Inside the base of a palletizing robot, one part must hold every connection from the control cabinet, under a top plate and facing an opening in the rear wall that is 410 mm wide and starts 37 mm below that plate. It takes three power sockets (thread M25 x 1.5, plugs 28 mm across), one smaller one (M20 x 1.5, plug 22), six signal sockets (M16 x 1.5, plugs 15), two M6 earth studs, and an air valve 40 x 90 mm with two M4 screws 76 mm apart and, midway between them, a 16 mm port that passes through to the back. Two M6 cable clamps on its back hold the fixed end of a cable loop that twists with the robot; 120 are needed a year.

Everything has to be plugged in by hand through the opening, so the connections lie on one flat plate, 250 x 260 mm, welded by its top edge under the top plate. I laser-cut it from 6 mm S235, then drill and tap it. Six millimetres give the M25 x 1.5 sockets four turns of thread, so they need no nuts behind.

The top row lies 55 mm below the top plate, which brings a 28 mm plug just under the opening's edge. Rows follow at 45 mm, leaving 17 mm between power plugs for fingers. Power, encoder and control sockets each have a column, and the valve stands at the right edge. The clamp holes are 15 mm above the lower edge, so the leads come down behind the panel and hang free from there. The earth threads and the spots round them stay bare of paint.

The model, in FreeCAD:

```python
"""Inlet panel. Sockets and dump valve face the opening in the rear wall, toward +z. The two clamps on its back hold the fixed end of all that twists with the slew.
The origin is the middle of the lower edge, on the back. y runs up, and the top plate's underside is at y = 260."""

import FreeCAD as App
import Part
from FreeCAD import Vector

clear = {4: 4.5, 5: 5.5, 6: 6.6, 8: 9, 10: 11, 12: 13.5, 16: 17.5}  # clearance holes, ISO 273
panel_w = 250
panel_h = 260
panel_t = 6
power_x = -65
encoder_x = -10
control_x = 40
earth_x = -105
inlet_top = 205
inlet_pitch = 45
loop_clamp_xs = (power_x, encoder_x)
loop_clamp_up = 15
air_inlet_at = (100, 160)
air_inlet_hole = 18
dump_pitch = 76
power_plug, small_plug, signal_plug = 25, 20, 16  # mount: the thread by which its socket sits in a panel


def sink(places, d, depth):
    """Holes into the faces at these places."""
    return [Part.makeCylinder(d / 2, depth, Vector(x, y, panel_t - depth)) for x, y in places]


inlet_rows = [inlet_top - k * inlet_pitch for k in range(4)]  # slew, lift, elbow and wrist
inlets = [((power_x, y), plug) for y, plug in zip(inlet_rows, (power_plug, power_plug, power_plug, small_plug))]
inlets += [((encoder_x, y), signal_plug) for y in inlet_rows] + [((control_x, y), signal_plug) for y in inlet_rows[:2]]  # then the switches, and the gripper
earth_studs, loop_clamp_holes = [(earth_x, y) for y in inlet_rows[2:]], [(x, loop_clamp_up) for x in loop_clamp_xs]
dump_feet = [(0, s * dump_pitch / 2) for s in (-1, 1)]
dump_holes = [(air_inlet_at[0] + x, air_inlet_at[1] + y) for x, y in dump_feet]

panel = Part.makeBox(panel_w, panel_h, panel_t, Vector(-panel_w / 2, 0, 0))
holes = []
for place, plug in inlets:
    holes += sink([place], plug, panel_t)
holes += sink(earth_studs, 6, panel_t)  # these threads, and the spots round them, stay bare of paint
holes += sink(loop_clamp_holes, clear[6], panel_t)
holes += sink(dump_holes, 4, panel_t)
holes += sink([air_inlet_at], air_inlet_hole, panel_t)

result = panel.cut(holes)
Part.show(result)
```
